- Holds two bevel gears in mesh: it caps the bearing of one shaft and carries the other gear.
- Datum: the point where the two axes cross at 90°. "Out" is along the pinion's axis.
- The through shaft is Ø13.9 and swings 130°. The housing lid holds its other half.
- The pinion has a Ø8.2 bore from 10 to 15.4 mm out. Its inner face lies 10 mm out, and its teeth reach in to 7.7 mm out at a radius of 9.9 mm. A second bearing in the side wall shares its load.
- The housing has two cradles 12.3 mm wide, with floors 7.3 mm out, lying 22 to 25 mm either side of the pinion's axis.
- The lid closes down to 3.75 mm out. It has two tenons, 3 mm thick, at 13 to 19 mm either side, reaching 7.05 mm out.
- Tooth load up to 390 N with shocks, and 520 N when the hand pulls against welded contacts; greased.
- One per switch, 30,000 a year.

One piece carries the pinion and caps the shaft right at the mesh, and its slots line it up with the lid's half of the shaft's bearing. Under load the gears push apart, the shaft into the lid and the pinion toward the side wall, so the mesh still depends on how these mouldings line up. PA6-GF30 V0 runs well on greased metal and moulds to shape.

The bar is 50 × 12 mm and 3.5 mm thick. It lies in the cradles, and the lid holds it there without screws. Two slots with 0.08 mm of play on each side take the tenons and fix it lengthwise.

A trough of 14.2 mm diameter caps the shaft. It would cut nearly through the bar, so a conical boss of Ø15 stands over it and leaves at least 2.25 mm at the crown. The boss stops at 9.85 mm, just short of the pinion's inner face.

The Ø8 spigot is 5.15 mm long, and 5 mm of it lies in the pinion's bore. Even if it took the whole load alone, the pressure would be 520 / (8 × 5) = 13 MPa. A 2.5 mm core keeps its wall even.

CAD program (CadQuery, mm):

```python
"""Gear saddle. Caps the through shaft's bearing, and carries the pinion on a spigot under its teeth."""

import cadquery as cq

DRAFT = 0.6
GEAR_BACK = 15
LEVER_D = 14.2
SPIGOT_D = 8
SADDLE_W, SADDLE_L, SADDLE_X, TENON_T, TENON_Z = 12, 50, (3.8, 7.3), 3, (13, 19)


def at_z(z):
    return cq.Workplane("XY", origin=(0, 0, z))


SPIGOT_ROOT = 9.85

saddle = (
    at_z(SADDLE_X[1])
    .placeSketch(cq.Sketch().rect(SADDLE_W, SADDLE_L).vertices().fillet(1))
    .extrude(SADDLE_X[0] - SADDLE_X[1], taper=DRAFT)
)
bearing = cq.Workplane("YZ").circle(LEVER_D / 2).extrude((SADDLE_W + 1) / 2, both=True)
tenon_y = (TENON_Z[0] + TENON_Z[1]) / 2
tenons = (
    at_z(SADDLE_X[0])
    .pushPoints([(0, tenon_y), (0, -tenon_y)])
    .rect(TENON_T + 2 * 0.08, TENON_Z[1] - TENON_Z[0] + 2 * 0.08)
    .extrude(SADDLE_X[1] - SADDLE_X[0], taper=DRAFT)
)
boss = at_z(SADDLE_X[1]).circle(15 / 2).extrude(SPIGOT_ROOT - SADDLE_X[1], taper=10)
spigot = at_z(SPIGOT_ROOT).circle(SPIGOT_D / 2).extrude(GEAR_BACK - SPIGOT_ROOT, taper=DRAFT)
core = at_z(GEAR_BACK).circle(2.5 / 2).extrude(SPIGOT_ROOT - 0.5 - GEAR_BACK, taper=DRAFT)

result = saddle.cut(bearing).cut(tenons).union(boss).union(spigot).cut(core)
```
